Each end of a slide's toothed belt is fixed to the carriage by one of these, 800 a year. It also sets the tension: two M4 screws, 7 mm off centre and 11 mm above the carriage plate's underside, draw it inward against up to 555 N.

It slides in a pocket in the plate's end, 35.6 mm wide, 28 mm long and 6.8 mm deep. The outer 13 mm are 15.3 mm deep. With the belt tensioned, the holder's outer end lies 0.5 mm inside the plate's end. Side grooves, 39.6 mm across, run from 3.35 to 6.65 mm up. The belt is 20 mm wide with a 1.2 mm back, and its teeth point down from 1.5 mm above the underside. A clamp plate presses it from below with four M3 screws at 27 × 10 mm. In the working stroke the belt leaves upward at as much as 7°. At least 3 mm of further take-up must remain.

The screws sit about 9 mm above the belt's cords, so 555 N tries to tip the holder with 5 N m. Tongues 2 mm wide and 3 mm thick along both sides bear in the pocket's grooves and stop that.

The body is 35 × 24 × 5 mm, long enough for eight belt teeth, and leaves 3.5 mm of take-up. A lug 22 mm wide and 5 mm thick rises to 13.5 mm and takes the tension screws. It is set back 4 mm from the outer end, so the screw heads stay within the holder's length.

The belt lies in a channel 20.6 mm wide and 1.0 mm deep, which squeezes its 1.2 mm back by a sixth. At the outer end the channel curves up with a 20 mm radius through 11.5°, so the belt does not bend over an edge.

The holder is milled from 6061-T6 bar in two set-ups, its lug drilled in a jig, and anodised.

CAD program (CadQuery, mm):

```python
"""Belt holder. z = 0 is its own underside, 1.5 mm above the carriage plate's. The belt leaves toward +y. Two screws through the lug draw the holder into the carriage, along its tongues."""

import math
import cadquery as cq

RAIL_H = 28
FOOT_T = 15
FOOT_SEAT_H = 0.5
RAIL_Z = FOOT_T - FOOT_SEAT_H
PITCH = 3
BELT_W, BELT_BACK = 20, 1.2
PLATE_Z = RAIL_Z + RAIL_H + 1
GRIP_TEETH = 8
HOLDER_W, HOLDER_L, HOLDER_T, HOLDER_R = 35, GRIP_TEETH * PITCH, 5, 3.5
HOLDER_Z = PLATE_Z + 1.5
BELT_WAY_W, BELT_WAY_H = BELT_W + 0.6, BELT_BACK - 0.2  # squeezes the belt's back by a sixth
MOUTH_L, MOUTH_R = 4, 20
MOUTH_Y = HOLDER_L / 2 - MOUTH_L
LUG_W, LUG_T, LUG_H, LUG_SETBACK = 22, 5, 13.5, 4
CLAMP_SCREWS = (27, 10)
TONGUE_W = 2
TONGUE_T = 3
TENSION_X = 7
TENSION_H = 11
CLEARANCE = {3: 3.4, 4: 4.5, 5: 5.5}

LUG_Y = HOLDER_L / 2 - LUG_SETBACK - LUG_T / 2
LUG_HOLE_H = PLATE_Z + TENSION_H - HOLDER_Z
MOUTH_H = BELT_WAY_H + MOUTH_R - math.sqrt(MOUTH_R ** 2 - MOUTH_L ** 2)

plate = (
    cq.Workplane("XY")
    .box(HOLDER_W, HOLDER_L, HOLDER_T, centered=(True, True, False))
    .edges("|Z")
    .fillet(HOLDER_R)
)
tongues = (
    cq.Workplane("XY", origin=(0, 0, HOLDER_T - TONGUE_T))
    .box(HOLDER_W + 2 * TONGUE_W, HOLDER_L, TONGUE_T, centered=(True, True, False))
    .edges("|Z")
    .fillet(HOLDER_R)
)
mouth = (
    cq.Workplane("YZ")
    .moveTo(HOLDER_L / 2, 0)
    .lineTo(MOUTH_Y, 0)
    .lineTo(MOUTH_Y, BELT_WAY_H)
    .radiusArc((HOLDER_L / 2, MOUTH_H), -MOUTH_R)
    .close()
    .extrude(HOLDER_W / 2, both=True)
)
lug = cq.Workplane("XY", origin=(0, LUG_Y, HOLDER_T)).box(
    LUG_W, LUG_T, LUG_H - HOLDER_T, centered=(True, True, False)
)
belt_way = cq.Workplane("XY").box(
    BELT_WAY_W, HOLDER_L, BELT_WAY_H, centered=(True, True, False)
)
clamp_holes = (
    cq.Workplane("XY")
    .rect(*CLAMP_SCREWS, forConstruction=True)
    .vertices()
    .circle(1.5)
    .extrude(HOLDER_T)
)
tension_holes = (
    cq.Workplane("XZ", origin=(0, LUG_Y + LUG_T / 2, 0))
    .pushPoints([(s * TENSION_X, LUG_HOLE_H) for s in (-1, 1)])
    .circle(CLEARANCE[4] / 2)
    .extrude(LUG_T)
)

result = (
    plate.union(tongues)
    .cut(mouth)
    .union(lug)
    .cut(belt_way)
    .cut(clamp_holes)
    .cut(tension_holes)
)
```
